In each finger of a prosthetic hand a worm wheel sits in an aluminium housing, in a 16.6 mm pocket that is open to one side. Design the piece that closes the pocket, keeps the grease in and carries the wheel's second bush. Measured from the wheel's middle plane, the wheel's face lies at 2 mm and its 6 mm hub ends at 3.8 mm; the bush is 7.03 mm across and 1.7 mm long. The housing has a counterbore of 17.4 mm from 3.2 mm to its side face at 4.8 mm, with a 0.3 mm chamfer at its mouth, and the finger's fork swings past at 5.1 mm. From the fork a 4 mm hexagon reaches through the cap and the bush into the wheel. The bush passes on up to 360 N radially. Yearly need: 800.

The cap holds a bearing, so it must centre itself in the housing. It is turned from 7075, the housing's own metal, so the fit doesn't change with temperature.

A rim, 17.45 mm across and 1.6 mm thick, is pressed into the counterbore with 0.05 mm of interference, and needs no screws in a wall that has no room for them. Its outer face lies flush at 4.8 mm, which leaves 0.3 mm to the fork. The chamfers on the rim and at the counterbore's mouth leave 1 mm of it in contact, so under 360 N it bears 360 / (17.4 × 1) = 21 MPa.

A boss of 8.8 mm reaches in to 2.1 mm, so it holds the whole bush and leaves the wheel 0.1 mm of end play on this side. Round the boss the cap is only as thick as its rim, and the space beside the teeth takes grease. Chamfers of 0.3 mm lead in the cap and the bush.

The part in build123d (millimetres):

```python
"""Knuckle cap. z runs inward from its outer face, which lies 4.8 mm from the wheel's middle plane."""

from build123d import *

LEAD_IN = 0.3
CAP_PRESS = 0.05
MODULE = 0.5
FINGER_TEETH = 30
WHEEL_W = 4
BUSH_D = 7
END_PLAY = 0.1
CASE_W = 9.6
WHEEL_GAP = 0.3
CAP_T, CAP_LEDGE, CAP_BOSS_D = 1.6, 0.4, 8.8
WALL_IN = WHEEL_W / 2 + END_PLAY


def outline(plane, points, radius=0):
    """A polygon on a plane, its corners rounded."""
    with BuildSketch(plane) as sketch:
        Polygon(*points, align=None)
        if radius:
            fillet(sketch.vertices(), radius)
    face = sketch.face() if plane == Plane.XY else sketch.sketch.face()
    return face if face.normal_at().dot(plane.z_dir) > 0 else -face


def turned(points):
    """The half section (radius, z) of a round piece."""
    return outline(Plane.XZ, points)


def pocket_r(teeth):
    return (teeth + 2) * MODULE / 2 + WHEEL_GAP


def cap_section(teeth):
    r, high = pocket_r(teeth) + CAP_LEDGE + CAP_PRESS / 2, CASE_W / 2 - WALL_IN
    return [(BUSH_D / 2 + LEAD_IN, 0), (r, 0), (r, CAP_T - LEAD_IN), (r - LEAD_IN, CAP_T), (CAP_BOSS_D / 2, CAP_T), (CAP_BOSS_D / 2, high), (BUSH_D / 2, high), (BUSH_D / 2, LEAD_IN)]


teeth = FINGER_TEETH

with BuildPart() as cap:
    revolve(turned(cap_section(teeth)), Axis.Z)

result = cap.part
```
